Design the piston for a 63 mm air cylinder, 10 bar, that pushes the end of a rack. Datum: the rack's end face, 20 x 21 mm.

- Rack side: recess 14 across, 4 deep; then M10 thread, down to 29.5 from the datum. The fastener is a low-head M10 x 60 with a 20 mm washer, sealed by a 10 x 2 O-ring.
- Tube side: lip seal 63 x 53 x 4, guide tape 12 x 1.5. The tape carries 922 N sideways.
- A magnet ring, 56.5 x 46.5 x 5, must sit near the tube wall and be enclosed.
- Cap side: the piston stops on a flat land, 30 to 36 across, 24 from the datum. For the last 24 mm of travel a 25 mm cylinder on the piston must run in a seal whose lip lies 5.5 behind that land. The bore there is 26 across and 39 deep.

Annual need: 400.

Piston and cushion sleeve are one turned piece of 6061-T6, so there is no joint to leak or loosen.

The sleeve is 25 across and 35.5 long. Its last 6 mm tapers to 21.4 to lead into the seal. The other 29.5, less the 5.5 to the lip, gives 24 mm of cushion. Inside, a 20.4 bore takes the washer and the screw's head.

The body is 62.2 across. It stays clear of the tube, because the guide tape, 62.92 outside, takes the side load: 922 / (12 x 60) = 1.3 MPa.

Tape and magnet both want the place next to the wall. The magnet goes beneath, in a channel milled from the back, so the tape's seat stays unbroken on a rim 1.5 thick. The channel's first 4 mm is wider, with a step where a bonded ring shuts it and props the rim.

A 13.97 pilot centres the piston in the rack. A groove in the screw hole takes the O-ring.

The part in build123d (millimetres):

```python
"""Piston. Piston and cushion sleeve in one; z = 0 meets the rack."""

from build123d import *

BORE = 63  # honed and hard anodised cylinder tube, H9
LEAD = 0.5  # lead-in at bores and pilots
BREAK = 0.3  # broken edges
RACK_PILOT_D = 14
PISTON_D = 62.2
PISTON_THICKNESS = 24
PISTON_FRONT_D = 58
PISTON_PILOT_D = RACK_PILOT_D - 0.03
PISTON_PILOT = 3.5
PISTON_HOLE_D = 10.2
CHANNEL_ID = 46  # for the magnet, under the piston's solid rim
CHANNEL_OD = 57
CHANNEL_FROM = 4
CHANNEL_TO = 9.2
CHANNEL_MOUTH_ID = 44  # a closed channel can't be cut: it is milled from the back, and shut by a ring that is bonded in on this step
BAND_TAPE = 1.5
BAND_WIDTH = 12
BAND_GROOVE_W = BAND_WIDTH + 0.3
BAND_OD = BORE - 0.08
BAND_ID = BAND_OD - 2 * BAND_TAPE
SEAL_AT = 15.5
BAND_AT = SEAL_AT / 2
SEAL_ID = 53
SEAL_GROOVE_W = 4.5
SCREW_RING_AT = 12.5
SCREW_GROOVE_D = 13.2
SCREW_GROOVE_W = 2.6
SLEEVE_D = 25
SLEEVE_LENGTH = 35.5
SLEEVE_BORE = 20.4
SLEEVE_FLOOR = 31
NOSE_D = 21.4
NOSE_LENGTH = 6


def half_section(*points):
    """Sketch of a turned shape through (diameter, z) points, to be revolved about Z."""
    with BuildSketch(Plane.XZ) as sketch:
        with BuildLine():
            Polyline([(d / 2, z) for d, z in points], close=True)
        make_face()
    return sketch.sketch


def band(inner, outer, middle, width):
    """Sketch of a plain ring or groove."""
    return half_section((inner, middle - width / 2), (outer, middle - width / 2), (outer, middle + width / 2), (inner, middle + width / 2))


tip, step = PISTON_THICKNESS + SLEEVE_LENGTH, SEAL_AT + SEAL_GROOVE_W
with BuildPart() as piston:
    revolve(half_section((PISTON_HOLE_D, -PISTON_PILOT), (PISTON_PILOT_D - 2 * LEAD, -PISTON_PILOT), (PISTON_PILOT_D, LEAD - PISTON_PILOT), (PISTON_PILOT_D, 0),
                         (PISTON_D - 2 * LEAD, 0), (PISTON_D, LEAD), (PISTON_D, SEAL_AT), (PISTON_FRONT_D, SEAL_AT), (PISTON_FRONT_D, PISTON_THICKNESS - LEAD),
                         (PISTON_FRONT_D - 2 * LEAD, PISTON_THICKNESS), (SLEEVE_D, PISTON_THICKNESS), (SLEEVE_D, tip - NOSE_LENGTH), (NOSE_D, tip), (SLEEVE_BORE, tip),
                         (SLEEVE_BORE, SLEEVE_FLOOR), (PISTON_HOLE_D + 2 * LEAD, SLEEVE_FLOOR), (PISTON_HOLE_D, SLEEVE_FLOOR - LEAD)), Axis.Z)
    revolve(band(BAND_ID, BORE, BAND_AT, BAND_GROOVE_W), Axis.Z, mode=Mode.SUBTRACT)
    revolve(half_section((CHANNEL_MOUTH_ID - 2 * BREAK, 0), (CHANNEL_OD + 2 * BREAK, 0), (CHANNEL_OD, BREAK), (CHANNEL_OD, CHANNEL_TO), (CHANNEL_ID, CHANNEL_TO),
                         (CHANNEL_ID, CHANNEL_FROM), (CHANNEL_MOUTH_ID, CHANNEL_FROM), (CHANNEL_MOUTH_ID, BREAK)), Axis.Z, mode=Mode.SUBTRACT)
    revolve(band(SEAL_ID, BORE, step - SEAL_GROOVE_W / 2, SEAL_GROOVE_W), Axis.Z, mode=Mode.SUBTRACT)
    revolve(band(0, SCREW_GROOVE_D, SCREW_RING_AT, SCREW_GROOVE_W), Axis.Z, mode=Mode.SUBTRACT)

result = piston.part
```
